The rear edge of a plastic engine lid needs something firm to rest on when it is latched. This part spans the engine bay beneath it.

Datum: machine centreline, at mid-height of two side stays; sizes in mm.

- Stays: steel strips 30 high, their inner faces about 250 each side of centre. The part is welded to these faces and must leave their lower half free, as well as the M6 screw hole that each stay has at mid-height, 10 forward of the buffers' line.
- Lid: two rubber buffers touch down about 125 each side of centre, 154 above the datum. Their tips are 10 wide.
- Room: the hood's shoulders slope inward. Above 110, stay within 220 of centre; above 140, within 185.
- Load: 200 N on each buffer, from the latches and a leaning hand.
- Heat, vibration and damp.
- 200 a year.

The part has to rise from the stays, dodge the sloping shoulders and end in a flat for two buffers. One strip of flat bar, bent four times, does all of that without a joint. A square hoop would run into the hood's shoulders, so each upper corner is cut off by a 50° slope that comes in 90 mm.

I use S235 bar of 30 × 6 mm. The width gives the 10 mm buffer tips room for misalignment. If the legs are free to spread, 200 N at 125 mm from a leg bends the top with 25 Nm, which is 139 MPa. That is acceptable for an occasional load.

The inside bend radius is 12 mm, twice the thickness, so the bar bends cold without cracking. The feet start 5 mm above the datum and overlap the stays by about 10 mm, enough for a weld along the stay's top edge and the foot's two sides. The foot's lower edge is left unwelded, because the screw hole begins 2 mm below it.

CAD program (build123d, mm):

```python
"""Lid seat. Z is the height in the machine: the brief's datum is at Z = 725. Y = 0 is the middle of the bar's width."""

from functools import cache
from math import radians, sin, sqrt, tan
from build123d import *
from build123d.topology import topo_explore_connected_faces

SIDES = (-1, 1)  # left, right
RIGHT = (1, 0, 0)
UP = (0, 0, 1)


def outline(points, radius=0):
    """A closed outline; a third number rounds that corner."""
    flat = [Vector(p[0], p[1]) for p in points]
    corners = []
    for k, p in enumerate(points):
        r = p[2] if len(p) > 2 else radius
        u, v = (flat[k - 1] - flat[k]).normalized(), (flat[(k + 1) % len(flat)] - flat[k]).normalized()
        half = radians(u.get_angle(v)) / 2
        a, b = flat[k] + u * (r / tan(half)), flat[k] + v * (r / tan(half))
        corners.append((a, flat[k] + (u + v).normalized() * (r / sin(half) - r) if r else None, b))
    return closed(corners)


def closed(corners):
    """A face bounded by arcs (start, middle, end) and the lines between them."""
    edges = []
    for (a, middle, b), (c, _, _) in zip(corners, corners[1:] + corners[:1]):
        if middle is not None:
            edges.append(Edge.make_three_point_arc(a, middle, b))
        if (Vector(b) - Vector(c)).length > 1e-6:
            edges.append(Edge.make_line(b, c))
    face = Face(Wire(edges))
    return face if face.normal_at().Z > 0 else -face


def folded(path, t, radius):
    """The section of a bent sheet: path is one face, the metal lies to its left; a third number is that bend's inside radius."""
    flat = [Vector(p[0], p[1]) for p in path]
    ways = [(b - a).normalized() for a, b in zip(flat, flat[1:])]
    near, far = [], []
    for k, p in enumerate(flat):
        u, v = ways[max(k - 1, 0)], ways[min(k, len(ways) - 1)]
        q = p + Vector(-u.Y - v.Y, u.X + v.X) * (t / (1 + u.dot(v)))
        r, left = path[k][2] if len(path[k]) > 2 else radius, u.cross(v).Z > 0
        bent = 0 < k < len(ways)
        near.append((p.X, p.Y, bent * (r + t * left)))
        far.append((q.X, q.Y, bent * (r + t * (not left))))
    return outline(near + far[::-1])


def slab(face, z0, z1, mode=Mode.ADD, on=Plane.XY):
    """Extrudes a sketch between two heights."""
    extrude(on.offset(z0) * face, z1 - z0, dir=on.z_dir, mode=mode)


def facing(at, way):
    """Places a piece with its z along way."""
    return Plane(at, (0, 1, 0) if abs(Vector(way).X) > 0.9 else Vector(1, 0, 0) - Vector(way).normalized() * Vector(way).normalized().X, way).location


SKIN = 4
WAIST, SIDE_R, HOOD_FOOT = 560, 1400, 340  # height of the widest line, radius of the sides
HOOD_ROWS = [(-320, 242, 862, 24, 895), (0, 260, 870, 27, 918), (320, 273, 856, 31, 921), (640, 276, 833, 35, 907),
             (960, 270, 803, 39, 882), (1280, 254, 762, 38, 836), (1600, 226, 700, 34, 756)]  # y, half width, shoulder, rise of its bevel, crown
BEVEL = 52
LID_BUFFERS, BUFFER_H = [(s * 130, 440) for s in SIDES], 20
STAY_SCREW = (450, 725)


def hood_section(y, half, shoulder, rise, crown, inset):
    side = lambda z: half - SIDE_R + sqrt(SIDE_R**2 - (z - WAIST) ** 2)
    foot, edge, top = (side(HOOD_FOOT), HOOD_FOOT), (side(shoulder), shoulder), (side(shoulder) - BEVEL, shoulder + rise)
    with BuildSketch() as section:
        with BuildLine():
            for s in SIDES:
                ThreePointArc((s * foot[0], foot[1]), (s * half, WAIST), (s * edge[0], edge[1]))
                Line((s * edge[0], edge[1]), (s * top[0], top[1]))
            ThreePointArc(top, (0, crown), (-top[0], top[1]))
            Line(foot, (-foot[0], foot[1]))
        make_face()
        fillet(section.vertices().filter_by_position(Axis.Y, shoulder + rise - 1, crown), 60)
        fillet(section.vertices().filter_by_position(Axis.Y, shoulder - 1, shoulder + 1), 24)
    wire = section.face().outer_wire()
    return Plane.XZ.offset(-y) * (wire.offset_2d(-inset, Kind.INTERSECTION) if inset else wire)


def faceted(planes, inset):
    """What is left of a block behind the facets (point, outward normal), each with its mirror image."""
    solid = Solid.make_box(800, 2400, 800, Plane((-400, -600, 250)))
    for point, normal in planes:
        for s in SIDES if normal[0] else (1,):
            n = Vector(s * normal[0], *normal[1:]).normalized()
            solid = solid.split(Plane(Vector(s * point[0], *point[1:]) - n * inset, z_dir=n), Keep.BOTTOM)
    return solid


TAIL_FACETS = [((0, -268, 778), (0, -1, 0.06)), ((128, -268, 778), (0.4, -1, 0.06)), ((207, -236, 778), (1, -0.2, 0.16)),
               ((0, -268, 778), (0, -1, 1.02)), ((128, -268, 778), (0.4, -1, 1.02))]
NOSE_FACETS = [((0, 1372, 600), (0.12, 1, 0.04)), ((150, 1354, 600), (0.6, 1, 0.04)), ((0, 1366, 750), (0.12, 1, 1.5))]


def creases(solid, keep):
    """The edges at which two faces meet at an angle."""
    found = []
    for edge in solid.edges():
        middle = edge @ 0.5
        if keep(middle):
            a, b = (Face(f) for f in topo_explore_connected_faces(edge, solid))
            if abs(a.normal_at(middle).dot(b.normal_at(middle))) < 0.9995:
                found.append(edge)
    return found


@cache
def hood_body(inset):
    """The hood as one solid; with an inset, the room inside it."""
    solid = Solid.make_loft([hood_section(*row, inset) for row in HOOD_ROWS])
    solid = (solid & faceted(TAIL_FACETS + NOSE_FACETS, inset)).solid()
    return solid.fillet(24 - inset, creases(solid, lambda p: p.Z > HOOD_FOOT + 5))


def on_hood(point, way, inset=0):
    """Where a line from inside leaves the skin, and the skin's normal there."""
    return max(hood_body(inset).find_intersection_points(Axis(point, way)), key=lambda hit: hit[0].dot(Vector(way)))


def under_hood(at):
    """The plane that touches the inside of the crown over (x, y)."""
    return Plane(facing(*on_hood((*at, 700), UP, SKIN)))


BAR_T, BAR_R, PAD_T = 6, 12, 6


def stay_x():
    return round(on_hood((0, *STAY_SCREW), RIGHT, SKIN)[0].X - PAD_T + 0.5)


def lid_seat_path():
    x, foot = stay_x() - BAR_T, STAY_SCREW[1] + 5
    top = round(under_hood(LID_BUFFERS[1]).offset(-BUFFER_H).origin.Z + 1)
    knee = top - 90 * tan(radians(50))
    return [(x, foot), (x, knee), (x - 90, top), (90 - x, top), (-x, knee), (-x, foot)]


with BuildPart() as hoop:
    slab(folded(lid_seat_path(), BAR_T, BAR_R), -15, 15, on=Plane.XZ)

result = hoop.part
```
